- One of a facing pair that keeps cartons in line along a conveyor and catches those that arrive off the middle.
- Cartons are 270 mm wide and travel toward the negative end.
- Datum: the lane's middle. The brackets' inner faces stand 151 mm to the side, at -610, 138 and 630 along the lane, with one 6.5 mm slot each.
- The conveyor reaches from -1,117 to 1,117; the rail must serve nearly all of it.
- Two photocells, each with two 4.5 mm holes 32 mm apart, sit on one rail, centred at -60 and 296.
- Load: a 15.5 kg carton can push sideways only as hard as it grips the chain, about 50 N, anywhere along the rail.
- Wiped down. 120 a year.

The carton's flank lies 135 mm from the middle and the brackets at 151. A 12 mm thick bar leaves 4 mm of play on each side, enough to slide without wandering.

The free end past the last bracket is the test: 495 mm long, pushed by 50 N. In 35 x 12 mm stainless it gives 50 x 495³ / (3 x 193,000 x 5,040) = 2.1 mm if the bracket holds it square, and up to 5 mm if it can turn on its one screw, with 34 MPa at the screw hole. A 6 mm bar would give eight times as much and let the carton drift.

Stock flat bar needs only sawing and one bend for its shape. The last 65 mm at the entry turn outward by 20°, which opens the mouth by about 22 mm a side.

Three M5 threads meet the brackets and four M4 threads the photocells, all drilled right through. The bar is symmetrical about its mid-height, so turned over it serves the other side too.

CAD program (CadQuery, mm):

```python
"""Guide rail. Its entry end is bent outward, to gather a carton that comes in off the middle.

x runs along the lane from its middle; y = 0 is the bar's own centreline, 145 mm to the side of the lane's middle, and +y points outward.
"""

import math
import cadquery as cq

GUIDE_L = 2210
GUIDE_H = 35
GUIDE_T = 12
GUIDE_XS = (-610, 138, 630)
EYE_XS = (-60, 296)
EYE_HOLES = 16
FLARE_L, FLARE, FLARE_R = 65, 20, 40
SIDES = (-1, 1)


def polar(r, angle, z=0):
    return cq.Vector(r * math.cos(math.radians(angle)), r * math.sin(math.radians(angle)), z)


knee = cq.Vector(GUIDE_L / 2 - FLARE_L, 0)
setback = FLARE_R * math.tan(math.radians(FLARE / 2))  # from the knee to each end of the bend
bend_end = knee + polar(setback, FLARE)
tip = knee + polar(FLARE_L, FLARE)

path = (
    cq.Workplane("XY")
    .moveTo(-GUIDE_L / 2, 0)
    .lineTo(knee.x - setback, 0)
    .tangentArcPoint((bend_end.x, bend_end.y), relative=False)
    .lineTo(tip.x, tip.y)
)
rail = cq.Workplane("YZ", origin=(-GUIDE_L / 2, 0, 0)).rect(GUIDE_T, GUIDE_H).sweep(path)

side = cq.Workplane("XZ", origin=(0, -GUIDE_T / 2, 0))
rail = rail.copyWorkplane(side).pushPoints([(x, 0) for x in GUIDE_XS]).hole(5)
rail = (
    rail.copyWorkplane(side)
    .pushPoints([(x + s * EYE_HOLES, 0) for x in EYE_XS for s in SIDES])
    .hole(4)
)

result = rail
```
